The wrist of a wafer robot ends in a face to which forks are bolted. Datum: the wrist axis and that face (z = 0), the link below it.

- Forks: four M4 on 50.8 mm or four M3 on 35.3 mm, and two 3 mm dowels 25 mm apart.
- Driven pulley: top at z = -5.6, six M2.5 threads on 44 mm.
- Its bearing's outer ring, 36 mm, ends at z = -7.5 and must be clamped by this piece.
- A fixed nut, 24 mm across, reaches up to z = -4.5. A vacuum tube comes up through it in a fixed plastic bush, 12 mm outside, that ends 2.5 mm above the face.
- The link's lid has a 59 mm hole, from z = -4 to -2.5. The gap there should keep dirt in.
- The fork's direction must be adjustable by 3 degrees each way.
- Torque up to 4 N m; 200 a year.

Spigot, face and rim must run true together, so the piece is turned from 6061; slots and holes are milled afterwards, and it is anodised.

A disc of 58 mm leaves a 0.5 mm gap in the lid's hole. The gap is straight and only 1.5 mm long, without the turns of a labyrinth: it holds back coarse dirt, but fine dust can pass. That misses the need, so the disc must get a rim of 64 mm from z = -2 to 0. It covers the lid for 2.5 mm all round, 0.5 mm above it, and gives the gap a turn. The lid then has to go on before this piece. A particle count beside the turning wrist must still show that enough dust stays in. Below it a 35.95 mm spigot presses on the bearing's outer ring. The disc then stands 0.1 mm off the pulley, so the screws clamp the ring and not just the two pieces.

The six M2.5 pass through slots long enough for 3 degrees each way. Their heads lie on washers in recesses 3.2 mm deep, below the face. The ring is gripped at a mean radius of 16.5 mm, so at 4 N m each screw's joint has to hold about 40 N by friction.

Inside, a 30 mm bore clears the fixed nut by 2 mm above. The opening in the face is 16 mm and clears the tube's bush by 2 mm all round.

CAD program (build123d, mm):

```python
"""Wrist flange. Clamps the wrist bearing's outer ring; its slots set the fork's direction"""

import math
from build123d import *

OUTER_H = 25.5
LINK_GAP = 2.5
WRIST_BEARING_Z = 12.5
WRIST_FACE = OUTER_H + LINK_GAP
FACE_D, FACE_T, FACE_SLOT_PCD, FACE_SLOT_SWING = 58, 5.5, 44, 3
FACE_SEAT = -3.2
FACE_RECESS = 6.3
FACE_M4_PCD, FACE_M3_PCD, FACE_PINS, FACE_BORE = 50.8, 35.3, 25, 16
THREAD = {2: (0.4, 1.6, 2.4, 3.8, 1.5), 2.5: (0.45, 2.05, 2.9, 4.5, 2), 3: (0.5, 2.5, 3.4, 5.5, 2.5), 4: (0.7, 3.3, 4.5, 7, 3),
          5: (0.8, 4.2, 5.5, 8.5, 4), 6: (1, 5, 6.6, 10, 5), 8: (1.25, 6.8, 9, 13, 6)}
FIT = 0.02
DOWN = (Align.CENTER, Align.CENTER, Align.MAX)
Z = Vector(0, 0, 1)


def polar(r, angle):
    return r * math.cos(math.radians(angle)), r * math.sin(math.radians(angle))


def facing(way, points):
    """Places on a face whose outside lies toward way."""
    return [Location(Plane(origin=p, z_dir=way)) for p in points]


def circle_of(pcd, count, z, way=Z, start=0):
    return facing(way, [(*polar(pcd / 2, start + 360 * k / count), z) for k in range(count)])


def drilled(places, d, depth):
    with Locations(*places):
        Cylinder(d / 2, depth, align=DOWN, mode=Mode.SUBTRACT)


def half_section(outside, inside=(), edge=0.4):
    """A turned piece's half section, from steps (diameter, from z, to z) that rise along the axis; a taper has two diameters. Outside corners are chamfered."""
    inside = inside or [(0, outside[0][1], outside[-1][2])]
    outer, inner = [[(d / 2, z) for across, *ends in steps for d, z in zip(across if isinstance(across, tuple) else (across, across), ends)] for steps in (outside, inside)]
    corners, points = list(dict.fromkeys(outer + inner[::-1])), []
    for a, b, c in zip(corners[-1:] + corners, corners, corners[1:] + corners[:1]):
        back, on = Vector(a) - Vector(b), Vector(c) - Vector(b)
        size = min(edge, 0.45 * back.length, 0.45 * on.length)
        square = on.normalized().cross(back.normalized()).Z > 0.9
        points += [Vector(b) + back.normalized() * size, Vector(b) + on.normalized() * size] if b[0] and size > 0.15 and square else [Vector(b)]
    with BuildSketch(Plane.XZ) as section:
        Polygon(*[(p.X, p.Y) for p in points], align=None)
    return section.sketch


WRIST_NUT_Z = WRIST_BEARING_Z + 8
FACE_DOWELS = [(0, y / 2) for y in (-FACE_PINS, FACE_PINS)]

z0 = WRIST_NUT_Z - WRIST_FACE
with BuildPart() as flange:
    revolve(half_section([(35.95, z0, -FACE_T), (FACE_D, -FACE_T, 0)], [(30, z0, -2.5), (FACE_BORE, -2.5, 0)], 0.3), Axis.Z)
    for width, depth in ((FACE_RECESS, -FACE_SEAT), (THREAD[2.5][2], FACE_T)):
        with BuildSketch():
            with PolarLocations(FACE_SLOT_PCD / 2, 6):
                SlotCenterToCenter(FACE_SLOT_PCD * math.radians(FACE_SLOT_SWING), width, rotation=90)
        extrude(amount=-depth, mode=Mode.SUBTRACT)
    drilled(circle_of(FACE_M4_PCD, 4, 0, start=45), 4, FACE_T)
    drilled(circle_of(FACE_M3_PCD, 4, 0, start=45), 3, -z0)
    drilled(facing(Z, [(*p, 0) for p in FACE_DOWELS]), 3 - FIT, 2.5)

result = flange.part
```
